Under the deck of a centrifuge, one part has to hold the lid lock's gearmotor, hook post and two switches in line, 800 a year. Measured from the deck's underside and the centre of the lid's strike, the M6 end of the hook post is 50 mm down; the motor's 6 mm shaft is 32 mm to the right and 34 mm down, its mounting face 16 mm in front, with M3 threads 24 and 57 mm to the right, 25 and 43 mm down; and M5 screws come through the deck 38 mm left and 24 mm right, 5 mm in front. They end in nuts on a cheek, whose flange lies under this part; the cheek also holds the post's far end, and stops the strike when the lid is slammed. The strike, 4 mm thick, comes down through the middle to 24 mm under the deck's underside, where it presses one switch; a cam presses the other, 16.5 mm under the centre of the motor's shaft. The switches' plungers stand 2.8 mm out of their cases when free, trip after 1.2 mm of travel and should rest at 1.8 mm. Each switch has two M3 screws, one 4.8 mm to the side of the plunger and 13.1 mm under the case's top, the other 17.4 mm to the other side and 2.8 mm under the top; the first is on the right in the strike's switch and on the left in the cam's. The post passes on about 0.7 kN, upwards, when the lid is forced.

Motor, post and switches all mount square to one upright plane, and the deck is level. An angle of 2 mm DC01 gives both faces from one laser-cut blank with one bend, and so holds all the holes in line with each other. It is zinc plated.

A forced lid pulls the post up, which presses the flange against the deck. The two M5 screws therefore only have to locate the lock, carry its weight and hold the cheek when the strike of a slammed lid lands on it.

The motor sits on the front face, and its shaft passes through an 11 mm hole. Hook and switches go on the back. The angle is 118 mm wide, enough to take in the left deck screw and the motor's outer screws.

The switches have only 0.6 mm between tripping and their place of rest. Their screws go through upright slots, 5.2 x 3.2 mm, so that each can be set by about 1 mm up or down.

A notch 16 mm wide lets the strike through, with 6 mm on each side.

CAD program (FreeCAD, mm):

```python
"""Lock bracket, in its place in the centrifuge: z counts up from the bench, and y runs to the back.

The deck's underside is at z = 314, the strike's centre at x = 88, y = 138.
"""

import FreeCAD as App
import Part
from FreeCAD import Vector
import math

FRONT = Vector(0, -1, 0)
UP = Vector(0, 0, 1)
SHEET = 2
DECK_Z = 316
CX = 88
STRIKE_END = 290
STRIKE_BAR = 6
LOCK_SCREWS = [(CX - 38, 133), (CX + 24, 133)]
LOCK_Y = 122
HOOK_R = 32
ANVIL_Z = STRIKE_END - 0.2
HOOK_Z = STRIKE_END + STRIKE_BAR - HOOK_R
CRANK_OFF = (32, 16)
CAM_R = 14.5
CAM_LIFT = 2
CRANK_X, CRANK_Z = CX + CRANK_OFF[0], HOOK_Z + CRANK_OFF[1]
GEARBOX_HOLES = [(x, y) for x in (-8, 25) for y in (-9, 9)]
MICRO_FREE = 2.8
MICRO_HOLES = [(4.8, -13.1), (-17.4, -2.8)]
MICRO_PRESSED = 1.8  # it switches at 1.2
MICRO_IN = MICRO_FREE - MICRO_PRESSED
LID_SWITCH = (CX, STRIKE_END - MICRO_IN)
LOCK_SWITCH = (CRANK_X, CRANK_Z - CAM_R - CAM_LIFT - MICRO_IN)


def shifted(at, points):
    return [(at[0] + x, at[1] + y) for x, y in points]


def block(x, y, z):
    """A box between three pairs of limits."""
    return Part.makeBox(x[1] - x[0], y[1] - y[0], z[1] - z[0], Vector(x[0], y[0], z[0]))


def rods(d, length, seats, direction):
    """Cylinders that stand on their seats along a direction."""
    return [Part.makeCylinder(d / 2, length, seat, direction) for seat in seats]


def folded(x, y, z, t, r):
    """A strip of sheet, folded from a wall at y[0] to a flange under z[1], with inner radius r."""
    ro = r + t
    cy, cz = y[0] + ro, z[1] - ro
    s = math.sqrt(0.5)

    def at(py, pz):
        return Vector(x[0], py, pz)

    edges = [
        Part.LineSegment(at(y[0], z[0]), at(y[0], cz)),
        Part.Arc(at(y[0], cz), at(cy - ro * s, cz + ro * s), at(cy, z[1])),
        Part.LineSegment(at(cy, z[1]), at(y[1], z[1])),
        Part.LineSegment(at(y[1], z[1]), at(y[1], z[1] - t)),
        Part.LineSegment(at(y[1], z[1] - t), at(cy, z[1] - t)),
        Part.Arc(at(cy, z[1] - t), at(cy - r * s, cz + r * s), at(y[0] + t, cz)),
        Part.LineSegment(at(y[0] + t, cz), at(y[0] + t, z[0])),
        Part.LineSegment(at(y[0] + t, z[0]), at(y[0], z[0])),
    ]
    profile = Part.Face(Part.Wire([e.toShape() for e in edges]))
    return profile.extrude(Vector(x[1] - x[0], 0, 0))


def slot(seat, length, width):
    """An upright slot through the wall."""
    r = width / 2
    h = length / 2 - r
    a, b = seat + Vector(r, 0, -h), seat + Vector(r, 0, h)
    c, d = seat + Vector(-r, 0, h), seat + Vector(-r, 0, -h)
    edges = [
        Part.LineSegment(a, b),
        Part.Arc(b, seat + Vector(0, 0, h + r), c),
        Part.LineSegment(c, d),
        Part.Arc(d, seat + Vector(0, 0, -h - r), a),
    ]
    return Part.Face(Part.Wire([e.toShape() for e in edges])).extrude(FRONT * SHEET)


def wall(points):
    """Seats on the back of the wall."""
    return [Vector(x, LOCK_Y + SHEET, z) for x, z in points]


# the lock switch faces the other way
switch_holes = shifted(LID_SWITCH, MICRO_HOLES) + shifted(LOCK_SWITCH, [(-x, y) for x, y in MICRO_HOLES])

bracket = folded((CX + 10 - 59, CX + 10 + 59), (LOCK_Y, 146), (240, DECK_Z - SHEET), SHEET, SHEET)
cuts = [block((CX - 8, CX + 8), (LOCK_Y, 150), (DECK_Z - 9, DECK_Z))]
cuts += rods(5.5, DECK_Z - ANVIL_Z, [Vector(x, y, ANVIL_Z) for x, y in LOCK_SCREWS], UP)
for d, points in ((11, [(CRANK_X, CRANK_Z)]), (3.4, shifted((CRANK_X, CRANK_Z), GEARBOX_HOLES)), (6.2, [(CX, HOOK_Z)])):
    cuts += rods(d, SHEET, wall(points), FRONT)
cuts += [slot(seat, 5.2, 3.2) for seat in wall(switch_holes)]  # both switches are set in slots

result = bracket.cut(cuts)
Part.show(result)
```
